- Housing for the emergency stop and the reset button at the front of a driverless tug.
- It sits on the front face of a horizontal bar 30 mm high, with an 8.2 mm slot along its middle for M6 slot nuts. Datum: the bar's centre line.
- Emergency stop: faces forward, in a flat lid 4 mm thick. Its body is 20 mm across and reaches 30 mm behind the lid's front.
- Reset button: M12, on one side, reaches 18 mm in. Cable gland: M12, on the other side, reaches 8 mm in; lock nuts 17 mm across flats.
- Load: a slap of 150 N on the stop button.
- Room along the bar: 80 mm to one side of the button, 130 to the other; 60 mm up.
- Splashes and dust.
- Yearly need: 100.

Three devices meet inside, and they set the size. At 72 mm wide, the reset button's end stays 8 mm from the emergency stop's body. At 41 mm deep, 12 mm remain behind that body for its wires. Both side holes, 12.3 mm, sit at half height, so their lock nuts clear the screw bosses in the corners.

A slap on the button goes through the lid and the 3 mm side walls to the bar, and doesn't load the lid's screws.

Laid dry on the 3 mm rim, without a gasket, the flat lid would let in splashes and dust. So it is closed with a bead of MS polymer sealant on the rim, led round the inside of the four screw holes, and the same goes under the collars of the gland and both buttons. Silicone would seal as well, but in a closed box its vapour can foul the switches' contacts. The sealant is still soft when the screws go in, so the lid still bears on the walls. To open the box, the bead is cut, and a fresh one is laid afterwards.

The screws go into the slot's nuts from the front, so they have to stand beside the box. A 4 mm base plate runs out into two ears, with 6.6 mm holes on the bar's slot, 46 mm each side of the button. The gland sticks out over one of these screws, so the box is screwed to the bar before the gland goes in. The ears also have four 4.5 mm holes.

Sintered nylon gives box, ears and bosses in one piece without a mould, which suits 100 a year.

The part in FreeCAD (millimetres):

```python
"""Stop box. Opens to the front, along +z; y is up."""

import FreeCAD as App
import Part
from FreeCAD import Vector

PLATE_T = 4
CLEAR = {3: 3.4, 4: 4.5, 5: 5.5, 6: 6.6, 8: 9, 10: 11}
GLAND_PLAY = 0.3
BOX_WALL, LID_SCREW_INSET = 3, 5
STOP_BOX = (72, 46, 41)
STOP_EAR = 46
STOP_EAR_HOLE = 13
X = Vector(1, 0, 0)
Z = Vector(0, 0, 1)


def centred_box(width, depth, height, x=0, y=0, z=0):
    """A box centred on x and y, standing on z."""
    return Part.makeBox(width, depth, height, Vector(x - width / 2, y - depth / 2, z))


def rounded_box(width, depth, height, radius):
    """A centred box with its upright edges rounded."""
    block = centred_box(width, depth, height)
    upright = [e for e in block.Edges if abs(e.CenterOfMass.z - height / 2) < 1e-6]
    return block.makeFillet(radius, upright)


def holes(shape, points, way, d, depth):
    return shape.cut([Part.makeCylinder(d / 2, depth, Vector(*p), way) for p in points])


def level(points, z):
    return [(x, y, z) for x, y in points]


def lid_screws(size):
    return [(x * (size[0] / 2 - LID_SCREW_INSET), y * (size[1] / 2 - LID_SCREW_INSET)) for x in (-1, 1) for y in (-1, 1)]


def housing_shell(plate, size):
    """An open box with a screw boss in each corner."""
    width, depth, height = size
    outside = rounded_box(width, depth, height, 3)
    inside = centred_box(width - 2 * BOX_WALL, depth - 2 * BOX_WALL, height, z=BOX_WALL)
    inside = inside.cut([centred_box(8, 8, height, x, y, BOX_WALL) for x, y in lid_screws(size)])
    # the corner of each boss that faces the middle of the box
    corner_x = width / 2 - LID_SCREW_INSET - 4
    corner_y = depth / 2 - LID_SCREW_INSET - 4
    corners = [
        e for e in inside.Edges
        if abs(abs(e.CenterOfMass.x) - corner_x) < 1e-6 and abs(abs(e.CenterOfMass.y) - corner_y) < 1e-6
    ]
    inside = inside.makeFillet(2, corners)
    shell = plate.fuse(outside).removeSplitter().cut(inside)
    return holes(shell, level(lid_screws(size), height), -Z, 2.3, 11)


width, height, depth = STOP_BOX
box = rounded_box(2 * STOP_EAR + 16, height - 6, PLATE_T, 3)
box = housing_shell(box, STOP_BOX)  # the lid goes on its rim with a bead of sealant, inside the screw holes
box = holes(box, [(x, 0, 0) for x in (-STOP_EAR, STOP_EAR)], Z, CLEAR[6], PLATE_T)
box = holes(box, [(x, y, 0) for x in (-STOP_EAR, STOP_EAR) for y in (-STOP_EAR_HOLE, STOP_EAR_HOLE)], Z, CLEAR[4], PLATE_T)
box = holes(box, [(width / 2, 0, depth / 2 + 2)], -X, 12 + GLAND_PLAY, width)  # for an M12 gland, and the reset button opposite

result = box.removeSplitter()
Part.show(result)
```
